When a delivery robot has stopped, people push it by hand, and need a recessed hold on each side of its sheet cover. The cover has a window 92.8 x 24.8 mm with 8 mm corners, and M3 threads on its centre line, 55 mm either side of the middle. Behind the cover's outer face 27 mm is free before a cable. In front, nothing may stand out more than 10 mm, so that the bumpers touch first. Pushing the loaded robot up a 1:12 ramp takes 143 N, or 72 N on each of the two grips. The robot works indoors, and 400 grips are needed a year.

Fingers need a pocket, and the pocket needs a rim that hides the sheet's cut edge. Both come in one piece, sintered from PA12 powder. At 400 a year that costs less than paying for a mould, and the closed pocket needs no draft.

The pocket is 88 x 20 mm and 18 mm deep behind the cover's face. With 2 mm walls its body measures 92 x 24 mm, which leaves 0.4 mm on each side in the window, and it ends 20 mm deep, 7 mm short of the cable. The two screws take a lengthwise push of 72 N; should they give, the pocket's end meets the window's edge.

The rim is 126 x 34 mm with round ends and 3 mm thick. It covers the window by more than 4 mm all round and has room for the two 3.4 mm screw holes. Its outer edge is rounded to 1.5 mm for the hand. So is the edge of the pocket's mouth, as the fingers press on it with 72 N and a square edge would dig into them. Between the two rounds 4 mm of the rim stays flat.

The part in build123d (millimetres):

```python
"""Grip."""

from build123d import *

SIDES = (-1, 1)
DOWN = (0, 0, -1)
PITCH = {3: 0.5, 4: 0.7, 5: 0.8, 6: 1, 8: 1.25}
CLEAR = {3: 3.4, 4: 4.5, 5: 5.5, 6: 6.6, 8: 9}
GRIP_PLATE = (126, 34, 3)
GRIP_POCKET = (88, 20, 18)
GRIP_SCREW = 55
GRIP_WALL = 2


def facing(point, normal):
    return Plane(point, z_dir=normal).location


def drilled(d, points, along, depth):
    return [{"at": p, "along": along, "d": d, "depth": depth} for p in points]


def drill(holes):
    """Sinks these holes into the part that is being built. Under a blind thread the tap drill runs three pitches on."""
    base = (Align.CENTER, Align.CENTER, Align.MIN)
    for h in holes:
        r, lead = h.get("tap", h.get("d")) / 2, 1
        with Locations(facing(Vector(h["at"]) - Vector(h["along"]) * lead, h["along"])):
            Cylinder(r, h["depth"] + lead * (1 if h.get("blind") else 2), align=base, mode=Mode.SUBTRACT)
            if h.get("blind"):
                Cylinder(r - PITCH[h["tap"]] / 2, lead + h["depth"] + 3 * PITCH[h["tap"]], align=base, mode=Mode.SUBTRACT)
            if "countersink" in h:
                Cone(h["countersink"] / 2 + lead, r, h["countersink"] / 2 + lead - r, align=base, mode=Mode.SUBTRACT)


(w, h, depth), wall = GRIP_POCKET, GRIP_WALL
with BuildPart() as p:
    with BuildSketch():
        SlotOverall(*GRIP_PLATE[:2])
    extrude(amount=GRIP_PLATE[2])
    with BuildSketch():
        RectangleRounded(w + 2 * wall, h + 2 * wall, 8)
    extrude(amount=-depth - wall)
    with BuildSketch(Plane.XY.offset(-depth)):
        RectangleRounded(w, h, 8 - wall)
    extrude(amount=2 * depth, mode=Mode.SUBTRACT)
    fillet(p.edges().group_by(Axis.Z)[-1], 1.5)  # the rim's outer edge and the pocket's mouth
    drill(drilled(CLEAR[3], [(side * GRIP_SCREW, 0, GRIP_PLATE[2]) for side in SIDES], DOWN, GRIP_PLATE[2]))

result = p.part
```
